- Keeps a robot's wheel on its axle; one thumb releases it, and the wheel snaps on by itself when pushed home.
- Datum: the axle's centre, on the hub's outer face. The part slides on this face, under a cap 44 mm across and 9 mm high.
- Axle end: a groove 7 mm in diameter from 0.5 mm below the face to 2.1 mm above it, then a knob of 10 mm, then a cone down to 5 mm.
- Cap screws stand 15 mm from the centre, at right angles to the slide.
- A coil spring, 4.5 mm outside with 0.7 mm wire, pushes with 16 N along the slide. Its working end is 9 mm from the centre and needs guiding.
- The thumb presses toward the axle, on the side opposite the spring.
- Landings reach 1,900 m/s² in any direction and must not open it.
- Wet, muddy; 400 a year.

A single sheet part with a round eye does both jobs. The eye is 11.2 mm, so it passes the 10 mm knob when centred. At rest it sits 2.1 mm off centre: its edge touches the groove's floor and hooks 1.5 mm behind the knob. Pushing the wheel on lets the cone centre the eye.

The 1.5 mm sheet fits the 2.1 mm of groove above the face with 0.6 mm to spare. The body is 18 mm wide and runs between the cap's screws. A tongue of 2.2 mm enters the spring's 3.1 mm bore. Opposite it, a 12 mm wide tab is bent up 8.5 mm for the thumb.

Titanium keeps it light and free of rust. At roughly 3 g, a landing pushes it with 0.003 x 1,900 = 6 N, against the spring's 16 N. The bend has an inside radius of 3 mm, twice the thickness, because titanium cracks in tighter bends.

The model, in build123d:

```python
"""Wheel latch."""

from build123d import *

SHEET_T = 1.5
LATCH_TRAVEL, LATCH_W, LATCH_HEEL, LATCH_SHOULDER, LATCH_TAB, LATCH_TAB_W, LATCH_TAB_H, LATCH_EYE = 2.1, 18, -9, 9.5, 17, 12, 8.5, 11.2
LATCH_TONGUE, LATCH_BEND_R = (4, 2.2), 3
ADD = Mode.ADD
CUT = Mode.SUBTRACT


def figure(corners, plane=Plane.XY):
    """A sketch through corners (u, v) or (u, v, radius)."""
    with BuildSketch(plane) as sketch:
        Polygon(*[corner[:2] for corner in corners], align=None)
        for u, v, *radius in corners:
            if any(radius):
                fillet(sketch.vertices().sort_by_distance((u, v, 0))[0], radius[0])
    return sketch.sketch


def prism(corners, start, end, plane=Plane.XY, mode=ADD):
    extrude(figure(corners, plane.offset(start)), amount=end - start, dir=plane.z_dir, mode=mode)


def bosses(spots, d, start, end, plane=Plane.XY, mode=ADD):
    with BuildSketch(plane.offset(start)) as sketch:
        with Locations(*spots):
            Circle(d / 2)
    extrude(sketch.sketch, amount=end - start, dir=plane.z_dir, mode=mode)


def holes(spots, d, start, end, plane=Plane.XY):
    bosses(spots, d, start, end, plane, CUT)


def latch_outline(end):
    """The wheel latch from its spring tongue to the given end of its thumb tab."""
    length, width = LATCH_TONGUE
    half = [(LATCH_HEEL - length, width / 2, 0.5), (LATCH_HEEL, width / 2, 0), (LATCH_HEEL, LATCH_W / 2, 1), (LATCH_SHOULDER, LATCH_W / 2, 1), (LATCH_SHOULDER, LATCH_TAB_W / 2, 0), (end, LATCH_TAB_W / 2, 0)]
    return [(u, -v, r) for u, v, r in half] + half[::-1]


root, inner = LATCH_SHOULDER + 1, LATCH_TAB - SHEET_T
with BuildPart() as latch:
    prism(latch_outline(root), 0, SHEET_T)
    prism([(root, 0), (LATCH_TAB, 0, LATCH_BEND_R + SHEET_T), (LATCH_TAB, LATCH_TAB_H), (inner, LATCH_TAB_H), (inner, SHEET_T, LATCH_BEND_R), (root, SHEET_T)], -LATCH_TAB_W / 2, LATCH_TAB_W / 2, Plane.XZ)
    holes([(LATCH_TRAVEL, 0)], LATCH_EYE, 0, SHEET_T)

result = latch.part
```
